This panel closes the leaning front of a coil winder's housing, 140 mm wide and 180 mm high, against offcuts of wire, and carries all the controls; 2,000 a year are made. Measured from the middle of the housing's foot, it is screwed with M4 at x ±61.5, y 10.25 and 172.25 to a 136 x 175 mm frame of rails 5.5 mm behind its face, which carry 5 mm foam strips, and holds a circuit board 10 mm behind its face on M3 at x ±24, y 66, 108 and 154. Through it pass twelve sliding keys of 11.1 x 9.3 mm, six by two on 14.5 x 15.5 mm about (0, 85.5), three 8.6 mm round buttons at x -6.5, 17.5 and 41.5, y 48, and a 16 mm switch at (-38.5, 45); a 92 x 26 x 1.5 mm window pane lies flush at (0, 132), held by a 108 x 102 mm overlay glued to the face about (0, 112.5), and an earth lead and a cable clip need M4 threads at (±25, 25). The housing's walls end 9.3 mm behind the panel's face.

Eight threaded bosses, sixteen control openings and a rebate would mean many welded or glued additions on a sheet panel. As an A380 die casting they come in one shot, and only the threads are cut afterwards.

The panel is a tray 9 mm deep with a 2 mm wall. Its rim laps over the rails, and the wall squeezes the foam from 5 to 3.5 mm. Solid seats 5.5 mm thick in the corners take the screws, so tightening doesn't bend the wall.

Around the keys, buttons and pane the wall is 3.3 mm thick. This guides the caps over a longer way and leaves metal under the pane's 1.5 mm rebate.

Six bosses end 10 mm behind the face for the board, and two end at 12 mm for the earth lead and clip. The rim is drafted, 1.5° outside and 3° inside, to leave the die. The thread positions are cored as leads for the drill.

The model, in CadQuery:

```python
"""Front panel."""

import cadquery as cq
from math import radians, tan

CLEAR = {3: 3.4, 4: 4.5, 5: 5.5, 6: 6.6}
HOUSING_W = 140
THIN = 1.5
PANEL_FOOT, PANEL_TOP, PANEL_LIP, PANEL_R, PANEL_EDGE = 1.5, 181, 9, 2, 0.6
PANEL_MID, PANEL_L = (PANEL_FOOT + PANEL_TOP) / 2, PANEL_TOP - PANEL_FOOT
PANEL_SCREWS, PANEL_SINK, PANEL_SINK_DEPTH = (123, 162), 7.4, 2.8
PANEL_WALL, PANEL_RIM, PANEL_FIELD, PANEL_SEAT, PANEL_CORNER = 2, 1.5, 3.3, 5.5, 15
DRAFT_OUTSIDE, DRAFT_INSIDE, CAST_R = 1.5, 3, 0.8
DISPLAY_Y = 132
FILTER_W, FILTER_H, FILTER_LEDGE, FILTER_PLAY = 92, 26, 2, 0.2
KEY_MID, KEY_PITCH, KEY_GRID, KEY_HOLE = 85.5, (14.5, 15.5), (6, 2), (11.5, 9.7)
BUTTON_X = 17.5
BUTTON_Y = 48
BUTTON_PITCH = 24
BUTTON_HOLE = 9
SWITCH_AT = (-38.5, 45)
SWITCH_HOLE = 16.2
CAP_DRAFT = 2
LOGIC_SCREWS = [(x, y) for y in (66, 108, 154) for x in (-24, 24)]
LOGIC_BOSS, LOGIC_DEPTH = 6, 10
PANEL_EARTH, PANEL_CLIP, WIRING_BOSS, WIRING_DEPTH = (-25, 25), (25, 25), 8, 12  # bosses for the earth lead and the loom's clip
BLIND_HOLE = {3: 7, 4: 9}  # depth of the tapped holes in the bosses


def grid(pitch, count=(2, 2), centre=(0, 0)):
    """Points in rows about a centre, from the lower left."""
    return [(centre[0] + (i - (count[0] - 1) / 2) * pitch[0], centre[1] + (j - (count[1] - 1) / 2) * pitch[1])
            for j in range(count[1]) for i in range(count[0])]


KEYS = grid(KEY_PITCH, KEY_GRID, (0, KEY_MID))
BUTTONS = grid((BUTTON_PITCH, 0), (3, 1), (BUTTON_X, BUTTON_Y))
PANEL_HOLES = grid(PANEL_SCREWS, centre=(0, PANEL_MID))
PANEL_BOSSES = [*[(at, LOGIC_BOSS, LOGIC_DEPTH, 3) for at in LOGIC_SCREWS],
                *[(at, WIRING_BOSS, WIRING_DEPTH, 4) for at in (PANEL_EARTH, PANEL_CLIP)]]  # with their threads


def rounded(width, height, r):
    """A rectangle with rounded corners."""
    return cq.Sketch().rect(width, height).vertices().fillet(r)


def panel_body():
    """The casting's outer form, with the screws' counterbores and the filter's rebate."""
    body = (
        cq.Workplane("XY", origin=(0, PANEL_MID, -PANEL_LIP))
        .placeSketch(rounded(HOUSING_W, PANEL_L, PANEL_R))
        .extrude(PANEL_LIP, taper=DRAFT_OUTSIDE)
        .faces(">Z").edges().fillet(PANEL_EDGE)
    )
    sinks = (
        cq.Workplane("XY", origin=(0, 0, -PANEL_SINK_DEPTH))
        .pushPoints(PANEL_HOLES)
        .circle(PANEL_SINK / 2)
        .extrude(PANEL_SINK_DEPTH, taper=-DRAFT_INSIDE)
    )
    rebate = (
        cq.Workplane("XY", origin=(0, DISPLAY_Y, -THIN))  # under the overlay
        .placeSketch(rounded(FILTER_W + 2 * FILTER_PLAY, FILTER_H + 2 * FILTER_PLAY, 1))
        .extrude(THIN, taper=-2 * DRAFT_INSIDE)
    )
    return body.cut(sinks).cut(rebate)


def panel_room():
    """The hollow back. It leaves a seat in each corner, the bosses, and thicker fields round the display and the keys."""
    width, length = HOUSING_W - 2 * PANEL_RIM, PANEL_L - 2 * PANEL_RIM
    mouth = (
        cq.Workplane("XY", origin=(0, PANEL_MID, -PANEL_LIP))
        .placeSketch(rounded(width, length, PANEL_R))
        .extrude(PANEL_LIP - PANEL_SEAT, taper=DRAFT_INSIDE)
        .faces(">Z").edges().fillet(CAST_R)
    )

    x, y = width / 2, length / 2
    xi, yi = HOUSING_W / 2 - PANEL_CORNER, PANEL_L / 2 - PANEL_CORNER
    cross = (
        cq.Sketch()
        .polygon([(x, -yi), (x, yi), (xi, yi), (xi, y), (-xi, y), (-xi, yi), (-x, yi),
                  (-x, -yi), (-xi, -yi), (-xi, -y), (xi, -y), (xi, -yi), (x, -yi)])
        .vertices().fillet(4)
    )
    room = (
        cq.Workplane("XY", origin=(0, PANEL_MID, -PANEL_LIP))
        .placeSketch(cross)
        .extrude(PANEL_LIP - PANEL_WALL, taper=DRAFT_INSIDE)
    )

    key_field = [(count - 1) * pitch + hole + 2 * PANEL_RIM for count, pitch, hole in zip(KEY_GRID, KEY_PITCH, KEY_HOLE)]
    for mid, field in (
        (DISPLAY_Y, rounded(FILTER_W + 2 * PANEL_WALL, FILTER_H + 2 * PANEL_WALL, 3)),
        (KEY_MID, rounded(*key_field, 2)),
    ):
        room = room.cut(
            cq.Workplane("XY", origin=(0, mid, -PANEL_FIELD))
            .placeSketch(field)
            .extrude(PANEL_FIELD, taper=-2 * DRAFT_INSIDE)
        )
    room = room.cut(
        cq.Workplane("XY", origin=(0, 0, -PANEL_FIELD))
        .pushPoints(BUTTONS)
        .circle(BUTTON_HOLE / 2 + PANEL_WALL)
        .extrude(PANEL_FIELD, taper=-2 * DRAFT_INSIDE)
    )
    room = room.cut(panel_bosses())
    return room.faces(">Z").edges().fillet(CAST_R).union(mouth)


def panel_bosses():
    return cq.Workplane(obj=cq.Compound.makeCompound([
        cq.Solid.makeCone(d / 2, d / 2 + (depth - PANEL_RIM) * tan(radians(DRAFT_OUTSIDE)), depth - PANEL_RIM,
                          cq.Vector(*at, -depth))
        for at, d, depth, _ in PANEL_BOSSES
    ]))


def panel_casting():
    panel = panel_body().cut(panel_room()).union(panel_bosses())

    window = (
        cq.Workplane("XY", origin=(0, DISPLAY_Y, 0))
        .placeSketch(rounded(FILTER_W - 2 * FILTER_LEDGE, FILTER_H - 2 * FILTER_LEDGE, 1))
        .extrude(-PANEL_SEAT, taper=-CAP_DRAFT)
    )
    keys = (
        cq.Workplane("XY")
        .pushPoints(KEYS)
        .placeSketch(rounded(*KEY_HOLE, CAST_R))
        .extrude(-PANEL_SEAT, taper=-CAP_DRAFT)
    )
    panel = panel.cut(window).cut(keys)
    for points, d in ((BUTTONS, BUTTON_HOLE), ([SWITCH_AT], SWITCH_HOLE), (PANEL_HOLES, CLEAR[4])):
        panel = panel.cut(
            cq.Workplane("XY").pushPoints(points).circle(d / 2).extrude(-PANEL_SEAT, taper=-CAP_DRAFT)
        )

    for at, _, depth, size in PANEL_BOSSES:  # cored leads for the tap drill
        lead = cq.Solid.makeCone(0.42 * size, 0.3 * size, BLIND_HOLE[size] - 1, cq.Vector(*at, -depth))
        panel = panel.cut(cq.Workplane(obj=lead))
    return panel


panel = panel_casting()
for at, _, depth, size in PANEL_BOSSES:  # M3 for the logic board, M4 for the earth lead and the loom's clip
    panel = panel.cut(
        cq.Workplane("XY", origin=(*at, -depth)).circle(size / 2).extrude(BLIND_HOLE[size])
    )

result = panel
```
